Our waiter robot nods forward when somebody leans on its tray. Eight posts under the chassis rim must then meet the floor and stop it from falling.

Each hangs from an 8 mm steel plate whose underside is 70 mm above the floor. The post's axis is 203 mm from the robot's middle, and its foot must hang 6 mm above the floor. In the worst lean, one post takes 1,000 N upward.

It has a second job. The floating base shell has a round inner edge of radius 217 mm, 12 to 17 mm below the plate. The post must stop that edge after 4 mm of travel, against a push of 220 N.

Floors are mopped, and nothing may scratch them. We need 960 a year.

The height is fixed: 70 - 6 = 64 mm. So is the diameter: the shell's edge at 217 mm less 4 mm of travel leaves 213 mm, which is 10 mm from the axis, so the post is 20 mm thick.

A round part suits turning from aluminium bar, powder coated against mop water. One M8 x 60 screw goes up through a 9 mm bore and grips 7 mm of thread in the plate.

The screw's head must never touch the floor. It sits in a counterbore 14 mm wide and 11 mm deep, which leaves the 8 mm head 3 mm inside. A 1.5 mm chamfer takes the sharp edge off the foot. The ring that remains, 17 mm outside and 14 mm inside, has 73 mm2, so 1,000 N spread evenly loads the aluminium with 14 MPa. But the post lands tilted, on its chamfered edge, 8.5 mm off its axis. That adds 1,000 N x 8.5 mm = 8.5 N m of bending, or 33 MPa in the ring: about 46 MPa in all, where 6061-T6 bar yields at 240 MPa. The very edge, where the contact is smallest, can still bruise, so whether it marks a soft floor is to be tested.

The shell's push bends the post with 220 N x 17 mm = 3.7 N m, about 5 MPa in the bored section.

The model, in CadQuery:

```python
"""Anti tip post. Hangs under the plate's rim, and meets the floor once the robot leans. It also stops the base shell's inner edge.
z = 0 is the post's foot, 6 mm above the floor; its top, at z = 64, meets the plate."""

import cadquery as cq

CLEAR = {3: 3.4, 4: 4.5, 5: 5.5, 6: 6.6, 8: 9}
PLATE_Z = 70
POST_D = 20
POST_GAP = 6
POST_CHAMFER = 1.5
POST_RECESS = (14, 11)

recess, deep = POST_RECESS

result = (
    cq.Workplane("XY")
    .circle(POST_D / 2)
    .circle(CLEAR[8] / 2)
    .extrude(PLATE_Z - POST_GAP)
    .faces("<Z")
    .edges("%CIRCLE")
    .edges(cq.selectors.RadiusNthSelector(-1))
    .chamfer(POST_CHAMFER)
    .cut(cq.Workplane("XY").circle(recess / 2).extrude(deep))
)
```
